- Encloses one crank of a switch mechanism between side plates 32 mm apart, and carries one end of the main shaft. Two are used, the rear one turned half round.
- Datum: crank axis; x toward the other frame, y up. Room: x ±34, y ±52 mm.
- Shaft bush: Ø12 x 6 at y 0, x −34 to −28. Motor stall: 17 N m / 10.6 mm pinion radius = 1,600 N on it.
- Spring seat inside: reaches y −46.9. Cam slide inside: reaches y 47.2 at its end stop.
- At x −28: M3 plate screws at y ±35, both sides; M4 tie rods from the right at ±44, 400 N each; M4 studs from the left at ±42.5.
- Outer face, front: latch spring Ø6.5 at y 15; M3 cover screws, reaching 3.4 mm in, at y 45, 13.5 left, y −45, 13.5 right. Rear: M3 earthing spacer at y −25.
- V-grooved filler strips, 2.5 thick, at x 34, y ±48.75.
- 1,200 a year.

The frame has the same C-shaped section over its whole 32 mm width, so it is cut from an aluminium extrusion, faced, drilled and tapped. The metal also lets it be earthed through its spacer.

The end wall is 6 mm thick, the bush's full length. At motor stall the bush presses on it with 1,600 N / (12 x 6 mm) = 22 MPa, which 6063-T6 carries easily.

The rods' holes are centred 6 mm from the outer face, just where that wall ends. In the corners the section therefore thickens to 10.5 mm, which surrounds them with metal, except where the cover screws' holes, 6 mm deep, break into them: the upper one into a stud's hole, the lower one into a rod's. Rods and studs lie 4 mm below the outer face and the cover screws reach 3.4 mm in, so they miss them by 0.6 mm; longer screws would not. Rods and studs are only 1.5 mm out of line, so holes drilled right through would run into each other. Each is 13.5 mm deep, and 5 mm of metal remain between them.

Top and bottom are 2.5 mm thick, and the bottom clears the spring seat by 0.6 mm, the top the cam slide by 0.3 mm. Their pointed ends locate in the fillers' grooves. Both have vents and a grease opening.

CAD program (CadQuery, mm):

```python
"""Mechanism frame. An extruded C round one deck's crank; its end wall carries the main shaft."""

import cadquery as cq

SWITCH_H = 100
MECH_W = 36
POLE_D = 68
TIE_U = 28
TIE_V = 44
UNIT_V = 42.5
SIDE_T = 2
INNER = MECH_W / 2 - SIDE_T
FRAME_SCREWS, FRAME_TAP = [(-TIE_U, s * 35) for s in (-1, 1)], (7, 9)  # M3, tapped and drilled so deep
ROD_TAP = (11, 13.5)  # M4, for the tie rods on the right and the motor unit on the left
FRAME_WALL, FRAME_END, SHAFT_BUSH, LATCH_BORE = 2.5, 6, 12, 8.5
VENT_U, VENT_DISH, GREASE_WINDOW = 8, 0.5, (-18, 4.5)
LATCH_R = 15
MECH_SCREWS = [(-13.5, 45), (13.5, -45)]
FRAME_POST_Y = 25

u, v, inside, boss = POLE_D / 2, SWITCH_H / 2, SWITCH_H / 2 - FRAME_WALL, FRAME_SCREWS[1][1] - 3.5

# a corner given as (x, y, radius) is rounded
half = [(-u, v, 0.5), (u - 1, v), (u, v - FRAME_WALL / 2), (u - 1, inside), (4.5 - TIE_U, inside, 1), (4.5 - TIE_U, boss, 3), (FRAME_END - u, boss, 1)]
points = half + [(p[0], -p[1], *p[2:]) for p in reversed(half)]
frame = cq.Workplane("XY").polyline([p[:2] for p in points]).close().extrude(INNER, both=True)
for x, y, radius in (p for p in points if len(p) == 3):
    frame = frame.edges(cq.selectors.NearestToPointSelector((x, y, 0))).fillet(radius)

for s, rods_v in ((-1, UNIT_V), (1, TIE_V)):
    side = cq.Workplane("XY", origin=(0, 0, s * INNER))
    rods = [(-TIE_U, -rods_v), (-TIE_U, rods_v)]
    for d, deep in zip((4, 3.3), ROD_TAP):
        frame = frame.cut(side.pushPoints(rods).circle(d / 2).extrude(-s * deep))
    for d, deep in zip((3, 2.5), FRAME_TAP):
        frame = frame.cut(side.pushPoints(FRAME_SCREWS).circle(d / 2).extrude(-s * deep))

end_wall = cq.Workplane("YZ", origin=(-u, 0, 0))
frame = frame.cut(end_wall.circle(SHAFT_BUSH / 2).extrude(FRAME_END))
frame = frame.cut(end_wall.pushPoints([(LATCH_R, 0)]).circle(LATCH_BORE / 2).extrude(FRAME_END))
frame = frame.cut(
    end_wall.pushPoints([(y, x) for x, y in MECH_SCREWS] + [(-FRAME_POST_Y, 0)]).circle(1.5).extrude(FRAME_END)
)

vents = cq.Workplane("XZ").pushPoints([(VENT_U, -3), (VENT_U, 3)]).slot2D(8, 3.4).extrude(v, both=True)
window = cq.Workplane("XZ").center(*GREASE_WINDOW).rect(8, 7).extrude(v, both=True).edges("|Y").fillet(1.7)
frame = frame.cut(vents).cut(window)
for s in (-1, 1):
    dish = cq.Workplane("XZ", origin=(VENT_U, s * v, 0)).slot2D(22, 13).extrude(s * VENT_DISH)
    frame = frame.cut(dish)

result = frame
```
